We need the cover that closes the tail of a small quadcopter's body and carries its power key. Axes: x from the centre plane, y aft, z up.

- It stands on a flat deck at z 25.5. Two 1.7 mm screws come up through the deck at x ±8, y 60.5.
- Side rails leave x ±18.6 free; the deck ends at y 72.4.
- Its front tucks under the body's roof, whose rear edge is at y 32.7 on the centre plane. The roof is 1.2 mm thick, with its crown at z 47 there, falling to 43 at y 64. Its sides lean in above z 38.5: their inner faces stand at x ±18.8 there and at ±16.5 at z 45.
- A key board hangs inside, top face at z 36.8, on two 1.4 mm screws from below at x ±13.8, y 45.
- Its switch is at x 0, y 41: button top at z 41.8, 1.6 N, 0.25 mm travel.
- Four charge lamps shine up at y 36, 2.6 mm apart.

The user presses the key with a thumb. Dry use; 100,000 a year.

The cover has to be a housing and a key at once, so I mould both as one piece in ABS and save a separate button.

The hood has 1.2 mm walls, but for those that lean: above z 37.5 the sides are 1.1 mm thick and the rear one 1.0 mm, and below it the rear one thins from 1.6 mm at the deck to 1.1 mm. It follows the roof's crown 0.1 mm below its inner face, so its front slips under. The key is the floor of a recess, 1.5 mm down: a 1.2 mm tongue, free at the front, clear of the sides by about 0.4 mm and rooted only at the rear. Pressing it bends the tongue. A peg under the power mark stops 0.3 mm above the switch button, so the tongue at rest never holds the switch closed.

Four 1 mm holes let the charge lamps show. Two 3.8 mm posts reach the deck for the larger screws. Two 3.2 mm posts end at z 36.8 and carry the board.

The front and the underside are open, so the core can fill the hood and draw out downward.

The part in build123d (millimetres):

```python
"""Tail cover."""

import math
from functools import cache
from build123d import *

WALL = 1.2
DRAFT, SHUT_OFF = 1, 3
PLAY = 0.1
SMALL, LARGE = 1.4, 1.7  # tapping screws
PILOT = {SMALL: 1.1, LARGE: 1.35}
BOSS = {SMALL: 3.2, LARGE: 3.8}
CROWN = [(-74, 36), (-62, 41.6), (-47, 45.7), (-25, 47.3), (5, 47.6), (32, 47.1), (50, 45.8), (64, 43), (78, 39)]  # y, z along the top
CROWN_R = 165  # across the top
SPINE_KNEE = 38.5
LINE_W, LINE_DEPTH = 0.5, 0.25
DECK_Z = 25.5
SPINE_END = [(13.8, 32.7), (21, 44)]  # the top shell's rear edge, with a horn on each side
HOOD_GAP = WALL + PLAY
HOOD_FROM = 29.5
HOOD_RINGS = [(DECK_Z, 18.45, 18.45, 71.5), (SPINE_KNEE - 1, 18.25, 17.3, 65.5), (48, 14.8, 13.3, 59)]  # z, half widths in front and behind, rear y
HOOD_SCREW = (8, 60.5)
KEY_HALF, KEY_FROM, KEY_TO, KEY_R, KEY_DEPTH, KEY_GAP = 11.7, 31, 55, 4.5, 1.5, 0.4  # the recess, whose floor is the key
KEY_MARK_Y, KEY_MARK_D = 41, 5
KEY_DOTS, KEY_DOT_PITCH, KEY_DOT_Y, KEY_DOT_D = 4, 2.6, 36, 1.0
KEY_BOARD = (32, 23, 0.8)
KEY_BOARD_Z = 36
KEY_TOP = KEY_BOARD_Z + KEY_BOARD[2]
KEY_SCREW, SWITCH_GAP = (13.8, 45), 0.3
SWITCH_H = 5


def tan(degrees):
    return math.tan(math.radians(degrees))


def both(half):
    """A whole outline from its right half, which is listed from front to rear."""
    return [*half, *((-c[0], *c[1:]) for c in reversed(half) if c[0])]


def pairs(*points):
    return [(side * p[0], *p[1:]) for p in points for side in (-1, 1)]


def oblong(x0, x1, y0, y1, r=0):
    (x0, x1), (y0, y1) = sorted((x0, x1)), sorted((y0, y1))
    return [(x0, y0, r), (x1, y0, r), (x1, y1, r), (x0, y1, r)]


def outline(corners, z=0, inset=0):
    """A closed wire through corners (x, y, radius), set in by inset."""
    spots = [Vector(c[0], c[1], z) for c in corners]
    hand = math.copysign(1, sum(a.cross(b).Z for a, b in zip(spots, spots[1:] + spots[:1])))
    runs = []
    for k, corner in enumerate(corners):
        come, go = (spots[k] - spots[k - 1]).normalized(), (spots[(k + 1) % len(spots)] - spots[k]).normalized()
        tip = spots[k] + Vector(0, 0, hand).cross(come + go) * (inset / (1 + come.dot(go)))
        if len(corner) > 2 and corner[2]:
            r, half = max(corner[2] - inset * hand * math.copysign(1, come.cross(go).Z), 0.2), math.acos(come.dot(go)) / 2
            runs.append((tip - come * r * math.tan(half), tip + (go - come).normalized() * r * (1 / math.cos(half) - 1), tip + go * r * math.tan(half)))
        else:
            runs.append((tip,))
    edges = []
    for run, after in zip(runs, runs[1:] + runs[:1]):
        if len(run) > 1:
            edges.append(Edge.make_three_point_arc(*run))
        edges.append(Edge.make_line(run[-1], after[0]))
    return Wire(edges)


def tiers(corners, *levels):
    """A ruled solid through the outline at each level (z, inset)."""
    return Solid.make_loft([outline(corners, z, inset) for z, inset in levels], ruled=True)


def prism(corners, z0, z1, lean=DRAFT, inset=0):
    """The outline at z0, narrowing toward z1."""
    return tiers(corners, (z0, inset), (z1, inset + abs(z1 - z0) * tan(lean)))


def peg(d, z0, z1, lean=DRAFT):
    """A round of diameter d at z0, narrowing toward z1."""
    seat = Plane((0, 0, z0), z_dir=(0, 0, z1 - z0), x_dir=(1, 0, 0))
    if not lean:
        return Solid.make_cylinder(d / 2, abs(z1 - z0), seat)
    return Solid.make_cone(d / 2, d / 2 - abs(z1 - z0) * tan(lean), abs(z1 - z0), seat)


def across(corners, half=60):
    """A side profile (y, z) drawn out across the whole width."""
    return Solid.extrude(Plane.YZ.offset(-half) * Face(outline(corners)), (2 * half, 0, 0))


class Pad(BasePartObject):
    """A drafted extrusion: a wall, rib or pad, or a pocket when subtracted."""

    def __init__(self, corners, z0, z1, lean=DRAFT, inset=0, mode=Mode.ADD):
        super().__init__(prism(corners, z0, z1, lean, inset), mode=mode)


class Boss(BasePartObject):
    """A drafted round post."""

    def __init__(self, d, z0, z1, lean=DRAFT):
        super().__init__(peg(d, z0, z1, lean))


class Bore(BasePartObject):
    """A cored hole from its mouth at z0, with a lead-in."""

    def __init__(self, d, z0, z1, lean=0, lead=0, mode=Mode.SUBTRACT):
        way, foot = math.copysign(1, z1 - z0), d / 2 - abs(z1 - z0) * tan(lean)
        mouth = [(d / 2 + lead, z0), (d / 2, z0 + way * lead)] if lead else [(d / 2, z0)]
        super().__init__(turned([(0, z0), *mouth, (foot, z1), (0, z1)]), mode=mode)


def turned(profile):
    return Solid.revolve(Plane.XZ * Face(outline(profile)), 360, Axis.Z)


@cache
def roof(inset=0):
    """All that lies under the crowned top."""
    half, sections = 40, []
    drop = CROWN_R - math.sqrt(CROWN_R**2 - half**2)
    for y, z in CROWN:
        a, b, c, d = (half, y, z - inset - drop), (-half, y, z - inset - drop), (-half, y, z - 40), (half, y, z - 40)
        sections.append(Wire([Edge.make_three_point_arc(a, (0, y, z - inset), b), Edge.make_line(b, c), Edge.make_line(c, d), Edge.make_line(d, a)]))
    return Solid.make_loft(sections)


@cache
def hood_skin(inset=0):
    rings = [outline(both([(front, HOOD_FROM - 5), (front, SPINE_END[1][1]), (rear, y, 3.5)]), z - (z == DECK_Z) * inset, inset) for z, front, rear, y in HOOD_RINGS]
    return Solid.make_loft(rings, ruled=True) & roof(HOOD_GAP + inset)


def before_hood():
    return across([(0, DECK_Z - 2), (HOOD_FROM + 0.5, DECK_Z - 2), (HOOD_FROM - 0.5, 50), (0, 50)])


def key_recess():
    return prism(oblong(-KEY_HALF, KEY_HALF, 0, KEY_TO, KEY_R), SPINE_KNEE + 2, 50, -SHUT_OFF, 0.1) - roof(HOOD_GAP + KEY_DEPTH)


def power_mark(d, z0, z1):
    """A ring with a stroke toward -y."""
    with BuildPart(mode=Mode.PRIVATE) as mark:
        Boss(d, z0, z1, 0)
        Bore(d - 2 * LINE_W, z0, z1)
        Pad(oblong(-2 * LINE_W, 2 * LINE_W, -d, 0), z0, z1, 0, mode=Mode.SUBTRACT)
        Pad(oblong(-LINE_W / 2, LINE_W / 2, -d / 2 - LINE_W / 2, 0), z0, z1, 0)
    return mark.part


@cache
def make_tail_cover():
    with BuildPart() as posts:
        with Locations(*pairs(HOOD_SCREW)):
            Boss(BOSS[LARGE], DECK_Z, 50, -0.6)
        with Locations(*pairs(KEY_SCREW)):
            Boss(BOSS[SMALL], KEY_TOP, 50, -0.6)
        add(hood_skin(WALL / 2), mode=Mode.INTERSECT)
    with BuildPart() as key:  # a tongue that hangs on the recess's rear wall; about 4.5 N on its mark close the switch
        Pad(oblong(KEY_GAP - KEY_HALF, KEY_HALF - KEY_GAP, KEY_FROM, KEY_TO - KEY_GAP, KEY_R - KEY_GAP), SPINE_KNEE, 50, 0)
        Pad(oblong(KEY_R - KEY_HALF, KEY_HALF - KEY_R, KEY_TO - 2, KEY_TO + WALL), SPINE_KNEE, 50, 0)
        add(roof(HOOD_GAP + WALL / 2), mode=Mode.INTERSECT)
        add([roof(HOOD_GAP + KEY_DEPTH + WALL), key_recess()], mode=Mode.SUBTRACT)
        add(power_mark(KEY_MARK_D, SPINE_KNEE, 50).translate((0, KEY_MARK_Y, 0)) - roof(HOOD_GAP + KEY_DEPTH + LINE_DEPTH), mode=Mode.SUBTRACT)
        add(peg(2.4, KEY_TOP + SWITCH_H + SWITCH_GAP, 50, -DRAFT).translate((0, KEY_MARK_Y, 0)) & roof(HOOD_GAP + KEY_DEPTH + WALL / 2))
    with BuildPart() as cover:
        add(hood_skin())
        add(hood_skin(WALL), mode=Mode.SUBTRACT)
        add([before_hood(), key_recess()], mode=Mode.SUBTRACT)
        add(key.part)
        add(posts.part)
        with Locations((0, KEY_DOT_Y)), GridLocations(KEY_DOT_PITCH, 0, KEY_DOTS, 1):
            Bore(KEY_DOT_D, SPINE_KNEE, 50)
        with Locations(*pairs(HOOD_SCREW)):
            Bore(PILOT[LARGE], DECK_Z, DECK_Z + 8, 0.6, 0.3)
        with Locations(*pairs(KEY_SCREW)):
            Bore(PILOT[SMALL], KEY_TOP, KEY_BOARD_Z + 5.5, 0.6, 0.2)
    return cover.part


result = make_tail_cover()
```
